Inside the dry hull of an underwater robot, the valve bank and electrics sit on one carrier that is built on the bench and lowered through a hatch opening of 432 × 280 mm with 10 mm corners. It rests on four M8 bosses, 12 mm above the floor, at (±198, ±124) from its centre. The valve block takes four M8 screws from below at x = 8 and 152, y = -28 and 30. M5 screws hold the electronics box at (-174 and -114, ±100), two units at (5 and 135, ±92), and the earth terminal at (190, 80). An M12 × 1.5 leak probe at (-52, 118) reaches 15 mm below the top face. The load is 20 kg, with knocks of 3 g on the road. We build 40 a year.

Everything mounts on one level, so a flat plate is enough. At 424 × 272 mm with 10 mm corners it passes the hatch with 4 mm to spare on each side.

The thickness is 5 mm. Taking 600 N at the middle of the 396 mm between bosses, the stress is 600 × 396 / 4 over 1,133 mm³, or 52 MPa. Five millimetres also hold six turns of an M5 thread, so the box, units and earth terminal are screwed in from above without nuts that nobody could reach once the tray is in. The probe's thread is tapped too; its tip ends 2 mm above the floor, where a leak first collects.

The valve block's screws come from below through 9 mm holes. Their 8 mm heads fit in the 12 mm under the tray.

It is laser cut from S235, tapped, and zinc plated. Paint would insulate the earth terminal, and zinc conducts.

The model, in CadQuery:

```python
"""Tray."""

import cadquery as cq

CLEAR = {3: 3.4, 4: 4.5, 5: 5.5, 6: 6.6, 8: 9, 10: 11, 16: 17.5}
TRAY, TRAY_T = (424, 272), 5
TRAY_SCREWS = [(x, y) for x in (-198, 198) for y in (-124, 124)]
MANIFOLD_X = 80
MANIFOLD_SCREWS = [(x, y) for x in (-72, 72) for y in (-28, 30)]
EBOX_X = -144
EBOX_FEET = [(x, y) for x in (-30, 30) for y in (-100, 100)]
CONVERTER_AT, RAIL_AT, UNIT_PITCH, PROBE_AT, EARTH_AT = (70, -92), (70, 92), 130, (-52, 118), (190, 80)

TRAY_THREADS = [(EBOX_X + x, y) for x, y in EBOX_FEET] + [(x + s * UNIT_PITCH / 2, y) for x, y in (CONVERTER_AT, RAIL_AT) for s in (-1, 1)]


def make_tray():
    """Carries the valves and the electrics over the floor, and goes in through the hatch with them."""
    return (
        cq.Workplane("XY")
        .box(*TRAY, TRAY_T, centered=(True, True, False))
        .edges("|Z")
        .fillet(10)
        .faces(">Z")
        .workplane(origin=(0, 0, TRAY_T))
        .pushPoints(TRAY_SCREWS)
        .hole(10)
        .pushPoints([(MANIFOLD_X + x, y) for x, y in MANIFOLD_SCREWS])
        .hole(CLEAR[8])
        .pushPoints([*TRAY_THREADS, EARTH_AT])
        .hole(5)
        .pushPoints([PROBE_AT])
        .hole(12)
    )


result = make_tray()
```
